Design the end piece of a drone arm. Datum: centre of the motor's face; x outward along the arm, y across, z up, in mm.

The motor, 41 across, has four M3 holes on a 25 circle, at 45° to the arm, and needs an 8 bore. The arm tube, 25 outside with a wall of 1, runs 19 below the face and ends at x −34.6. A notch in its +y side, 4 wide and 5 deep, sets the angle. The mount must come off the tube for repair.

An XT60 socket, 15.6 x 8.1 x 8, faces outward in front of the tube's end, fed by leads from inside. A speed controller up to 35 wide is tied beneath the motor, and its 7.9 x 2.6 signal plug must pass into the tube. Thrust is 29.4 N up, propeller torque 0.7 N m. Folded, the arm must fit a case, so stay within 55 outward of the motor axis. 400 a year, outdoors.

Two jobs meet here: a stiff seat for the motor and a grip on a thin tube. The body is a wedge, 47 mm wide and 35 mm deep, open below and in front so that the speed controller and the motor's screws can be reached. The motor stands on a 3 mm pad in a 1.6 mm deck with cross ribs.

The collar reaches back to x = −70.5 mm. A 2.5 mm slit in one side lets one M3 screw close it. At 0.3 N m that screw pulls about 0.3 / (0.2 x 0.003) = 500 N. The slit ends round, in a thick pad, because the bending gathers there. A key fills the tube's notch.

The XT60 stands on a 2 mm seat between two guides and snaps behind two fingers. A 9 x 4 mm opening passes the signal plug. A fork reaches 39 mm outward.

Sintered PA12 suits the thin ribs and snap fingers. Layers lie along the arm, so bending does not pull them apart.

The model, in build123d:

```python
"""Motor mount."""

import math
from build123d import *

M3_CLEAR = 3.4
M3_SEAT = 6.2
M3_NUT_SLOT, M3_NUT_T = 5.7, 2.4
LEAD_IN = 0.5
SKIN = 1.0  # wall of the hollow printed pieces
RIB = 1.2
EAR_END = 166
DIAGONAL, DIHEDRAL = 820, 5
TUBE_D = 25
TUBE_LEN = 210
TUBE_START = 2
SOCKET_PLAY, RELIEF_D = 0.2, 29.4
NOTCH_W, NOTCH_DEPTH, KEY_H = 4, 5, 1.5  # a key in the mount clocks the tube
MOUNT_W, MOUNT_H, MOUNT_DROP, MOUNT_EDGE = 47, 35, 19, 1
MOUNT_BACK, MOUNT_KNEE, MOUNT_NOSE, NOSE_H = -38.5, -26, 23, 10
MOTOR_DECK_T, MOTOR_PAD_D, MOTOR_PAD_T, DECK_RIB_X, DECK_RIB_H = 1.6, 32, 3, 14, 10  # with room for washers under the motor's screws
FORK_T, FORK_W, FORK_GAP, FORK_SHOULDER, FORK_ROOT, FORK_TIP, FORK_R, FORK_HOLE = 4.5, 37, 11, 25, 25, 39, 3, (33.5, 12.5)
CLAMP_D, CLAMP_END, CLAMP_RIB_W = 31.8, -70.5, 6
LUG_BACK, STEP_W, SLIT, LUG_GROOVE = -49, 14.5, 2.5, (-35, -29)
SLIT_END, SLIT_PAD = -27.5, (8, 1.5, 13)  # the slit ends round, in a pad inside the web
CLAMP_SCREW, CLAMP_JAW, SPINE_W, SEAT_T = (-44, -17.3), 4, 2, 2  # the screw takes 0.3 N m
CLAMP_RELIEF = (-66.5, -50.5)  # ends behind the lug, clear of its pockets
WEB_RIM, WEB_DEPTH = 4, 2.2
TIE_WINDOW, TIE_AT = (8, 4), (-21, -12.5)
SIGNAL_WAY, SIGNAL_DROP = (9, 4), 8.2  # passes the 7.9 x 2.6 plug of a speed controller's signal lead
FINGER_W, BARB, BARB_LEN = 10, 0.5, 1  # two fingers snap over the arm plug's shoulder
MOTOR_PCD, MOTOR_BORE, SIDE_HOLE, SIDE_HOLE_D = 25, 8, (9.5, 15.5), 3  # 4 x M3 on 25, as on 41 mm outrunners
MOUNT_AT = (DIAGONAL / 2 - EAR_END + MOUNT_DROP * math.sin(math.radians(DIHEDRAL))) / math.cos(math.radians(DIHEDRAL))
TUBE_SEAT = TUBE_START + TUBE_LEN - MOUNT_AT
XT60 = (15.6, 8.1, 8)
XT60_WINDOW = (12.5, 5.5)
HANGING = (Align.CENTER, Align.CENTER, Align.MAX)
FLIP = Rot(180, 0, 0)


def span(x0, x1, y0, y1, mode=Mode.ADD):
    """A rectangle between these limits, in the open sketch."""
    with Locations(((x0 + x1) / 2, (y0 + y1) / 2)):
        Rectangle(abs(x1 - x0), abs(y1 - y0), mode=mode)


def corners(sketch, points):
    return [sketch.vertices().sort_by_distance((*p, 0))[0] for p in points]


def key(seat, d):
    """Stands in a bore's wall on the +x side of the seat's plane, and fills the tube's notch."""
    with BuildPart() as piece:
        with BuildSketch(Plane(seat.origin + seat.x_dir * (d / 2 - KEY_H), x_dir=seat.z_dir, z_dir=seat.x_dir)):
            SlotOverall(2 * (NOTCH_DEPTH - LEAD_IN), NOTCH_W - SOCKET_PLAY)
            span(-NOTCH_DEPTH, -LEAD_IN, -NOTCH_W, NOTCH_W, Mode.SUBTRACT)
        extrude(amount=KEY_H + LEAD_IN)
    return piece.part


half, bore = MOUNT_W / 2, (TUBE_D + SOCKET_PLAY) / 2
inside, face = half - WEB_DEPTH - SKIN, TUBE_SEAT + SEAT_T
axis = Plane((0, 0, -MOUNT_DROP), x_dir=(0, 1, 0), z_dir=(1, 0, 0))
wedge = [(MOUNT_BACK, 0), (MOUNT_BACK, -MOUNT_H), (MOUNT_KNEE, -MOUNT_H), (MOUNT_NOSE, -NOSE_H), (MOUNT_NOSE, 0)]
with BuildPart() as mount:
    with BuildSketch(Plane.XZ):
        Polygon(*wedge, align=None)
    extrude(amount=half, both=True)
    # Collar with its rib, the step beside it and the clamp's lug
    with BuildSketch(axis.offset(MOUNT_BACK)):
        span(0, STEP_W, 0, MOUNT_DROP)
        span(-half, -CLAMP_RIB_W / 2, MOUNT_DROP - MOUNT_H, MOUNT_DROP)
        span(-CLAMP_RIB_W / 2, 0, 0, MOUNT_DROP)
    extrude(amount=LUG_BACK - MOUNT_BACK)
    chamfer([mount.edges().filter_by(Axis.Z).sort_by_distance((*corner, -MOUNT_DROP))[0] for corner in ((LUG_BACK, -half), (MOUNT_BACK, half))], MOUNT_EDGE)
    with BuildSketch(axis.offset(MOUNT_BACK)):
        Circle(CLAMP_D / 2)
        span(-CLAMP_RIB_W / 2, CLAMP_RIB_W / 2, 0, MOUNT_DROP)
    extrude(amount=CLAMP_END - MOUNT_BACK)
    # The wedge is open below and in front, for the motor's screws and its speed controller
    with BuildSketch(Plane.XY.offset(-MOTOR_DECK_T)):
        span(MOUNT_KNEE, MOUNT_NOSE, -inside, inside)
    extrude(amount=-MOUNT_H, mode=Mode.SUBTRACT)
    Cylinder(MOTOR_PAD_D / 2, MOTOR_PAD_T, align=HANGING)
    with Locations((-DECK_RIB_X, 0), (DECK_RIB_X, 0)):
        Box(RIB, 2 * inside, DECK_RIB_H, align=HANGING)
    with BuildSketch() as fork:
        neck = FORK_SHOULDER + half - FORK_W / 2
        side = [(MOUNT_NOSE - RIB, -half), (FORK_SHOULDER, -half), (neck, -FORK_W / 2), (FORK_TIP, -FORK_W / 2), (FORK_TIP, -FORK_GAP / 2), (FORK_ROOT, -FORK_GAP / 2)]
        Polygon(*side, *[(x, -y) for x, y in side[::-1]], align=None)
        fillet(fork.vertices().group_by(Axis.X)[-1], FORK_R)
        fillet(corners(fork, [(x, way * y) for x, y in (side[1], side[2], side[5]) for way in (-1, 1)]), FORK_R / 2)
    extrude(amount=-FORK_T)
    with BuildSketch(Plane.XZ.offset(half), Plane.XZ.offset(-half + WEB_DEPTH)) as web:
        fall = (MOUNT_H - NOSE_H) / (MOUNT_NOSE - MOUNT_KNEE)
        tip = MOUNT_NOSE - WEB_RIM
        low = -NOSE_H - fall * WEB_RIM + WEB_RIM
        Polygon((tip, -WEB_RIM), (MOUNT_KNEE, -WEB_RIM), (MOUNT_KNEE, low - fall * (tip - MOUNT_KNEE)), (tip, low), align=None)
        fillet(web.vertices(), 1.5)
    extrude(amount=-WEB_DEPTH, mode=Mode.SUBTRACT)
    with BuildSketch(Plane.XZ.offset(half)) as groove:
        span(*LUG_GROOVE, WEB_RIM - MOUNT_H, -WEB_RIM)
        fillet(groove.vertices(), 1.5)
    extrude(amount=-WEB_DEPTH, mode=Mode.SUBTRACT)
    with BuildSketch(Plane.XZ):
        with Locations(TIE_AT):
            Rectangle(*TIE_WINDOW)
    extrude(amount=half, both=True, mode=Mode.SUBTRACT)
    # Pockets round the tube's seat; the upper one on the clamp's side holds the nut
    behind_groove, behind_web = LUG_GROOVE[0] - SKIN, MOUNT_KNEE - RIB
    for side, back, start, width in ((1, MOUNT_BACK, MOUNT_KNEE, inside), (1, MOUNT_BACK, behind_web, half - RIB), (1, LUG_BACK, MOUNT_KNEE, STEP_W - RIB),
                                     (-1, LUG_BACK, MOUNT_KNEE, inside), (-1, LUG_BACK, behind_groove, half - RIB)):
        with BuildSketch(axis.offset(start)):
            span(side * SPINE_W / 2, side * width, 0, MOUNT_DROP - MOTOR_DECK_T)
            if width > STEP_W:
                span(side * CLAMP_RIB_W, side * width, MOUNT_DROP - MOUNT_H + RIB, 0)
            Circle(bore + MOTOR_DECK_T, mode=Mode.SUBTRACT)
            if side < 0:
                span(0, -half, -CLAMP_JAW, CLAMP_JAW + M3_NUT_T, Mode.SUBTRACT)
                span(CLAMP_SCREW[1] - M3_NUT_SLOT / 2, CLAMP_SCREW[1] + M3_NUT_SLOT / 2, CLAMP_JAW, 2 * CLAMP_JAW)
        extrude(amount=back + RIB - start, mode=Mode.SUBTRACT)
    with BuildSketch(Plane.XY.offset(-MOUNT_DROP)):
        Polygon((CLAMP_END, 0), (CLAMP_END, bore + LEAD_IN), (CLAMP_END + LEAD_IN, bore), (CLAMP_RELIEF[0], bore), (CLAMP_RELIEF[0] + 1, RELIEF_D / 2),
                (CLAMP_RELIEF[1] - 2, RELIEF_D / 2), (CLAMP_RELIEF[1], bore), (TUBE_SEAT, bore), (TUBE_SEAT, 0), align=None)
    revolve(axis=Axis(axis.origin, axis.z_dir), mode=Mode.SUBTRACT)
    with BuildSketch(axis.offset(MOUNT_KNEE)):
        span(-inside, inside, MOUNT_DROP - MOUNT_H + RIB, MOUNT_DROP - MOTOR_DECK_T)
    extrude(amount=face - MOUNT_KNEE, mode=Mode.SUBTRACT)
    with BuildSketch():  # two ribs run from the seat to the webs, and stiffen the deck in roll
        for side in (-1, 1):
            SlotCenterPoint(((face - DECK_RIB_X) / 2, side * inside / 2), (face, 0), RIB)
    extrude(amount=-DECK_RIB_H)
    # The XT60 socket stands with its back on the seat, between two guides and two fingers
    with BuildSketch(axis.offset(face)):
        RectangleRounded(*XT60_WINDOW, 2)
        with Locations((0, -SIGNAL_DROP)):
            RectangleRounded(*SIGNAL_WAY, 1)
    extrude(amount=-SEAT_T, mode=Mode.SUBTRACT)
    wide, high, shoulder = (XT60[0] + SOCKET_PLAY) / 2, (XT60[1] + SOCKET_PLAY) / 2, face + XT60[2] + SOCKET_PLAY / 2
    with BuildSketch(axis.offset(face)):
        span(wide, wide + RIB, -high, high)
        mirror(about=Plane.YZ)
        span(-half, 0, -SLIT / 2, SLIT / 2, Mode.SUBTRACT)
    extrude(amount=XT60[2] - 2)
    with BuildSketch(Plane((0, 0, -MOUNT_DROP), x_dir=(1, 0, 0), z_dir=(0, -1, 0))):
        catch = XT60[1] / 2 - BARB
        Polygon((face, high), (shoulder, high), (shoulder, catch), (shoulder + BARB_LEN / 4, catch), (shoulder + BARB_LEN, high),
                (shoulder + BARB_LEN, high + SKIN), (face, high + SKIN), align=None)
        mirror(about=Plane.XZ)
    extrude(amount=FINGER_W / 2, both=True)
    add(key(Plane(axis.offset(TUBE_SEAT).origin, x_dir=axis.x_dir, z_dir=-axis.z_dir), TUBE_D))
    with Locations((SLIT_END + SLIT_PAD[0] / 4, -inside, CLAMP_JAW - MOUNT_DROP)):  # the nut slides in over the pad
        Box(*SLIT_PAD, align=(Align.CENTER, Align.MIN, Align.MAX))
    with BuildSketch(Plane.XZ.offset(TUBE_D / 5)):
        with Locations(((CLAMP_END - SLIT + SLIT_END) / 2, -MOUNT_DROP)):
            SlotOverall(SLIT_END - CLAMP_END + SLIT, SLIT)
    extrude(amount=half, mode=Mode.SUBTRACT)
    with Locations(Pos(*CLAMP_SCREW, -MOUNT_H) * FLIP):
        CounterBoreHole(M3_CLEAR / 2, M3_SEAT / 2, MOUNT_H - MOUNT_DROP - CLAMP_JAW, MOUNT_H - MOUNT_DROP + CLAMP_JAW + 1)
    with BuildSketch():
        Circle(MOTOR_BORE / 2)
        with PolarLocations(MOTOR_PCD / 2, 4, start_angle=45):
            Circle(M3_CLEAR / 2)
        with Locations(*[(x, side * y) for x, y in (SIDE_HOLE, FORK_HOLE) for side in (-1, 1)]):
            Circle(SIDE_HOLE_D / 2)
    extrude(amount=-FORK_T, mode=Mode.SUBTRACT)

result = mount.part
```
